- Hangs a toy quadcopter's camera under its belly, by four rubber dampers.
- Datum: midway between the two mounting screws, x across, y to the rear, z = 0 at the level where the damper necks begin.
- Screws: 1.7 mm, at x ±31.5, into posts that end at z 1.2.
- Belly: two more posts, 3.4 mm across, end at z 1.2 at (0, 7) and (0, -3). Each has a 2.4 mm pin down to z 0. The belly itself is at z 3.
- Dampers: at (±20.5, ±12), with a 3.8 mm neck 1.2 mm long between 5.4 mm lips. They are buttoned in on the bench.
- Load: 20 g of camera, with its tilt axis at z -27, taken as 2 N in a tumble.
- Every gram counts.
- 100,000 a year.

The damper necks and the posts both ask for a plate 1.2 mm thick, so this is one flat ABS injection moulding.

A 43 x 19 mm middle carries four round lobes, 11 mm across, each with a 3.8 mm hole. That leaves 3.6 mm of plastic round every neck. Two ears, 7 mm wide, run out to the screws.

Two screws on one line would let the plate rock about that line. The belly's posts bear on it 7 mm behind and 3 mm ahead, which steadies it both ways, and their pins locate it in 2.64 mm holes.

In a tumble that pulls the camera straight down, each ear carries 1 N. Where it leaves the middle, 1 N x 10 mm / 1.68 mm³ = 6 MPa. A push fore or aft is harder on it: 2 N x 27 mm = 54 N mm tries to rock the plate. The plate bends too easily at the posts for them to take much of that, so the two ears are counted on for all of it, in twist: 27 N mm / (0.3 x 7 mm x (1.2 mm)²) = 9 MPa of shear in each. ABS stands about 40 MPa in tension and 23 MPa in shear. There is strength to spare, so two windows of 13 x 10 mm are taken out of the middle.

The part in OpenSCAD (millimetres):

```openscad
// Mount plate. Screwed to the belly, with dampers and camera on it.

$fn = 96;

CLEAR = 1.9;
COLUMN_FRONT = -16.5;
MOUNT_RESTS = [[0, -9.5], [0, -19.5]];
MOUNT_PIN = 2.4;
MOUNT_X = 31.5;  // outboard of the camera, where a straight driver reaches
MOUNT_EAR = 7;
TILT_Y = COLUMN_FRONT;
DAMPER_X = 20.5;
DAMPER_Y = 12;
TOP_LOBE = 5.5;
MOUNT_T = 1.2;
DAMPERS = [for (x = [-DAMPER_X, DAMPER_X], y = [-DAMPER_Y, DAMPER_Y]) [x, y]];
DAMPER_NECK = 3.8;

// Fills the inner corner between the plate's long edge and a lobe.
module lobe_fillet(half_y, lobe, blend) {
    cy = half_y + blend;
    cx = DAMPER_X - sqrt(pow(lobe + blend, 2) - pow(cy - DAMPER_Y, 2));
    difference() {
        polygon([[cx, 0], [DAMPER_X, 0], [DAMPER_X, DAMPER_Y], [cx, cy]]);
        translate([cx, cy]) circle(blend);
    }
}

module lobed_plate(half_x, half_y, lobe, blend, hole) {
    difference() {
        union() {
            square([2 * half_x, 2 * half_y], center = true);
            for (p = DAMPERS) translate(p) circle(lobe);
            for (mx = [0, 1], my = [0, 1])
                mirror([mx, 0, 0]) mirror([0, my, 0])
                    lobe_fillet(half_y, lobe, blend);
        }
        for (p = DAMPERS) translate(p) circle(hole / 2);
    }
}

module slot(length, width) {
    hull()
        for (x = [-length / 2, length / 2])
            translate([x, 0]) circle(width / 2);
}

module rounded_rectangle(x, y, r) {
    offset(r = r) square([x - 2 * r, y - 2 * r], center = true);
}

linear_extrude(MOUNT_T)
    difference() {
        union() {
            lobed_plate(DAMPER_X + 1, DAMPER_Y - 2.5, TOP_LOBE, 4, DAMPER_NECK);
            slot(2 * MOUNT_X, MOUNT_EAR);
        }
        for (x = [-MOUNT_X, MOUNT_X])
            translate([x, 0]) circle(CLEAR / 2);
        for (p = MOUNT_RESTS)
            translate([p[0], p[1] - TILT_Y]) circle(MOUNT_PIN / 2 + 0.12);
        for (x = [-19 / 2, 19 / 2])
            translate([x, 0]) rounded_rectangle(13, 10, 3);
    }
```
